We need the rear cover of a mains-powered damper actuator. The fitter removes it to wire and set the unit, so it comes off and goes on many times.

Measure from the output shaft's axis and the burner face, x right, y down, z inward. The cover meets the casing at z 23 on a 122 x 93 mm outline, with sides bowed 2 mm and 3 mm corners. A casing lip, 3 mm high, stands 2.25 mm inside that outline and stops 6 to 7 mm short of the screws, where the casing's face is flat. Two M3 x 30 screws with 5.6 mm heads enter casing threads at (53, -40.7) and (-53, 40.7), and need 8 mm of thread. The rearmost part inside ends at z 111, and the burner leaves room to z 130.

It encloses live parts, so V-0 is required, with IP40 at the seam, in 0 to 50 C. Quantity: 30,000 a year.

A deep, light, insulating shell at this volume is an injection moulding, here in PC-ABS V0. The wall is 2 mm with 1 degree of draft. The back lies at z 116, which leaves 3 mm inside behind the rearmost part. That fits the room to z 130 in service, but the cover can't come off there: its edge must slide back 88 mm, from z 23 to z 111, which takes its back to z 204, 74 mm too far. The screwdriver needs still more. To keep its handle behind the cover, its blade must be longer than the 71 mm from the screw heads at z 45 to the back. With an 80 mm blade it is about 180 mm long and ends at z 225, and I add 25 mm for the hand and for the screw as it backs out. I therefore ask the burner's designer to let whatever bounds the room at z 130 open or come away, and to leave the space behind the cover free to z 250 while the fitter works. On a burner without this, the cover can't be taken off in place. At the seam the wall passes the casing lip with 0.25 to 0.6 mm of play, and at the two corners without a lip the screws hold the cover flat on the casing, so no gasket is needed to keep out a 1 mm wire.

Thirty-millimetre screws that take 8 mm of thread from z 23 put their heads at z 45. Two opposite corners are therefore recessed down to that level. The recesses are open to the back, along the mould's pull, so they need no slides.

Solid columns under the heads would sink, so I core them from the seam and leave a 2.5 mm shelf. The core is 4.3 mm wide, narrower than the 5.6 mm head, which puts two sides of the head over solid plastic.

CAD program (FreeCAD, mm):

```python
"""Cover."""

import math

import FreeCAD as App
import Part
from FreeCAD import Vector

DRAFT = 1
WIDTH, HEIGHT, LENGTH = 122, 93, 116
CROWN = 2
CORNER = 3
SEAM = 23
COVER_WALL, RECESS, RECESS_Z, RECESS_R = 2, (47, 35.5), 45, 3
COVER_EDGE, SEAM_EDGE = 1.2, 0.5
COVER_SCREWS = [(53, -40.7), (-53, 40.7)]
COLUMN_CORE, SHELF = (9, 4.3, 1.6), 2.5
M3_CLEAR = 3.4


def narrowing(height):
    """How far the draft moves a wall inwards over a height."""
    return height * math.tan(math.radians(DRAFT))


def panel(place, width, height, radius, z):
    """A rectangle with rounded corners, centred on place."""
    x, y = width / 2, height / 2
    i, j = x - radius, y - radius
    m = radius * math.sqrt(0.5)
    half = [(x, -j), (x, j), (i + m, j + m), (i, y), (-i, y), (-i - m, j + m), (-x, j)]
    edges = []
    for s in (1, -1):
        a, b, c, d, e, f, g = [Vector(s * px, s * py, 0) for px, py in half]
        edges += [
            Part.LineSegment(a, b),
            Part.Arc(b, c, d),
            Part.LineSegment(d, e),
            Part.Arc(e, f, g),
        ]
    wire = Part.Wire([edge.toShape() for edge in edges])
    return wire.translated(Vector(place[0], place[1], z))


def panels(places, width, height, radius, start, end):
    """Rounded blocks, narrowing from start to end."""
    d = narrowing(abs(end - start))
    return [
        Part.makeLoft(
            [
                panel(place, width, height, radius, start),
                panel(place, width - 2 * d, height - 2 * d, radius - d, end),
            ],
            True,
            True,
        )
        for place in places
    ]


def section(z, inset=0):
    """The crowned outline of housing and cover."""
    x, y = WIDTH / 2 - CROWN - inset, HEIGHT / 2 - CROWN - inset
    radius = max(CORNER - inset, 2)
    d = narrowing(z - SEAM)

    # centres of the right and the upper crown
    side_r = (y**2 + CROWN**2) / (2 * CROWN)
    upper_r = (x**2 + CROWN**2) / (2 * CROWN)
    side = Vector(x + CROWN - side_r, 0, 0)
    upper = Vector(0, y + CROWN - upper_r, 0)

    # centre of the corner arc, which touches both crowns
    r1, r2 = side_r - radius, upper_r - radius
    span = (upper - side).Length
    along = (r1**2 - r2**2 + span**2) / (2 * span)
    across = math.sqrt(r1**2 - along**2)
    u = (upper - side) * (1 / span)
    centre = side + u * along + Vector(-u.y, u.x, 0) * across

    to_side = (centre - side).normalize()
    to_upper = (centre - upper).normalize()
    a = centre + to_side * (radius - d)
    b = centre + (to_side + to_upper).normalize() * (radius - d)
    c = centre + to_upper * (radius - d)

    points = [
        Vector(a.x, -a.y, 0),
        Vector(x + CROWN - d, 0, 0),
        a,
        b,
        c,
        Vector(0, y + CROWN - d, 0),
        Vector(-c.x, c.y, 0),
        Vector(-b.x, b.y, 0),
        Vector(-a.x, a.y, 0),
    ]
    points += [p * -1 for p in points[1:]]
    arcs = [Part.Arc(*points[i:i + 3]).toShape() for i in range(0, 16, 2)]
    return Part.Wire(arcs).translated(Vector(0, 0, z))


def corners(end, grow=0):
    """The two opposite corners that take the cover screws, narrowing from the top down to end."""
    x, y = (RECESS[0] + WIDTH) / 2, (RECESS[1] + HEIGHT) / 2
    return panels(
        [(x, -y), (-x, y)],
        WIDTH - RECESS[0] + 2 * grow,
        HEIGHT - RECESS[1] + 2 * grow,
        RECESS_R + grow,
        LENGTH,
        end,
    )


def outer_edge(edge):
    """The top edges, and those where the screw recesses break through the sides."""
    c = edge.CenterOfMass
    at_side = abs(c.x) > WIDTH / 2 - 4 or abs(c.y) > HEIGHT / 2 - 4
    at_recess = c.x * c.y < 0 and c.z > RECESS_Z - 0.1
    return c.z > LENGTH - 0.1 or (at_recess and at_side)


room_top = LENGTH - COVER_WALL
room = Part.makeLoft(
    [section(SEAM, COVER_WALL), section(room_top, COVER_WALL)], True, True
)
room = room.makeFillet(
    0.35, [e for e in room.Edges if e.CenterOfMass.z > room_top - 0.01]
)
room = room.cut(corners(SEAM, COVER_WALL))

cover = Part.makeLoft([section(SEAM), section(LENGTH)], True, True)
cover = cover.cut(corners(RECESS_Z))
cover = cover.makeFillet(COVER_EDGE, [e for e in cover.Edges if outer_edge(e)])
cover = cover.makeChamfer(
    SEAM_EDGE, [e for e in cover.Edges if e.CenterOfMass.z < SEAM + 0.01]
)
cover = cover.cut(room)

# screw columns, cored narrower than the screw heads
cores = panels(COVER_SCREWS, *COLUMN_CORE, SEAM, RECESS_Z - SHELF)
holes = [
    Part.makeCylinder(M3_CLEAR / 2, RECESS_Z - SEAM, Vector(x, y, SEAM))
    for x, y in COVER_SCREWS
]

result = cover.cut(cores).cut(holes)
Part.show(result)
```
